- Sits under an M6 socket screw and draws a gear and its bearing onto a shaft end.
- Datum: the gear's end face.
- The gear's bore is 17 mm with a 0.5 mm chamfer and one 5 mm keyway; its face is wider than the washer needs. The shaft ends 0.5 mm below that face and must not be touched.
- The screw's head is 10 mm across and 6 mm high.
- At one of the two places, washer and head stand in a round pocket 28 mm across, whose floor is 13 mm from the gear's face. Both turn in it.
- Clamp about 10 kN; the shaft's 6 kN of thrust comes through it one way.
- In oil. Two per robot, 2,000 a year.

Ten kilonewtons enter at a 10 mm screw head and leave outside an 18 mm chamfer, so this washer is really a small plate in bending. Thickness decides it. Across the diameter the moment is about 20 Nm on a section 17.4 mm wide: at 5 mm thick that is 280 MPa, which C45 bears. At 3 mm it would be about 770 MPa, and the washer would dish and lose the clamp.

With the 6 mm head the stack is 11 mm high, 2 mm short of the pocket's floor. The outside is 24 mm, which leaves 2 mm all round in the pocket and gives a bearing ring 3 mm wide on the gear, at about 53 MPa.

The hole is 6.6 mm. It is a flat disc, so it is laser-cut and tumbled.

The part in build123d (millimetres):

```python
"""End washer."""

import math
from build123d import *

CLEARANCE = {3: 3.4, 4: 4.5, 5: 5.5, 6: 6.6, 8: 9, 10: 11, 12: 13.5, 16: 18.5}


class Wrap(list):
    """An outline drawn tight round circles (u, v, radius), anticlockwise."""


def disc(d, at=(0, 0)):
    return Wrap([(*at, d / 2)])


def point(axis, h, u=0, v=0):
    return Vector({"X": (h, u, v), "Y": (u, h, v), "Z": (u, v, h)}[axis[-1]])


END_WASHER = (24, 5)


def corner_circles(outline, inset):
    """The circle in each corner of an outline that is set in by inset; hollow corners have a negative radius."""
    if isinstance(outline, Wrap):
        return [(Vector(u, v), max(r - inset, 0.5)) for u, v, r in outline]
    if sum(a[0] * b[1] - a[1] * b[0] for a, b in zip(outline, outline[1:] + outline[:1])) < 0:
        outline = outline[::-1]
    circles = []
    for before, here, after in zip(outline[-1:] + outline[:-1], outline, outline[1:] + outline[:1]):
        at = Vector(*here[:2])
        a, b = (at - Vector(*before[:2])).normalized(), (Vector(*after[:2]) - at).normalized()
        side = math.copysign(1, a.cross(b).Z)
        r = side * max(here[2] - side * inset, min(here[2], 2)) if here[2:] and here[2] else 0
        circles.append((at + Vector(-a.Y - b.Y, a.X + b.X) * ((inset + r) / (1 + a.dot(b))), r))
    return circles


def drawn(outline, place, inset=0):
    """A face of lines and tangent arcs; place(u, v) lays it in space."""
    circles, edges = corner_circles(outline, inset), []
    pairs = list(zip(circles, circles[1:] + circles[:1]))
    normals = [math.atan2((d - c).Y, (d - c).X) - math.acos(max(-1, min(1, (r - s) / (d - c).length))) if (d - c).length > 1e-6 else None for (c, r), (d, s) in pairs]
    runs = [(pair, n) for pair, n in zip(pairs, normals) if n is not None]

    def rim(centre, r, angle):
        return place(centre.X + r * math.cos(angle), centre.Y + r * math.sin(angle))

    for (_, before), ((here, there), after) in zip(runs[-1:] + runs[:-1], runs):
        if here[1]:
            sweep = (after - before) % math.copysign(math.tau, here[1])
            edges.append(Edge.make_three_point_arc(*(rim(*here, before + sweep * k / 2) for k in range(3))))
        if (rim(*here, after) - rim(*there, after)).length > 1e-5:
            edges.append(Edge.make_line(rim(*here, after), rim(*there, after)))
    return Face(Wire(edges))


def sketch(axis, h, outline, inset=0):
    if len(outline) == 1:
        u, v, r = outline[0]
        return Face(Wire.make_circle(r - inset, Plane(point(axis, h, u, v), point(axis, 0, 1, 0), point(axis, 1))))
    return drawn(outline, lambda u, v: point(axis, h, u, v), inset)


def pad(axis, outline, start, end, mode=Mode.ADD):
    extrude(sketch(axis, start, outline), abs(end - start), point(axis, math.copysign(1, end - start)), mode=mode)


def plate(outline, thickness, *holes):
    """A flat piece with groups of holes (points, diameter)."""
    with BuildPart() as piece:
        pad("Z", outline, 0, thickness)
        for points, d in holes:
            with Locations(*points):
                Hole(d / 2)
    return piece.part


result = plate(disc(END_WASHER[0]), END_WASHER[1], ([(0, 0)], CLEARANCE[6]))
```
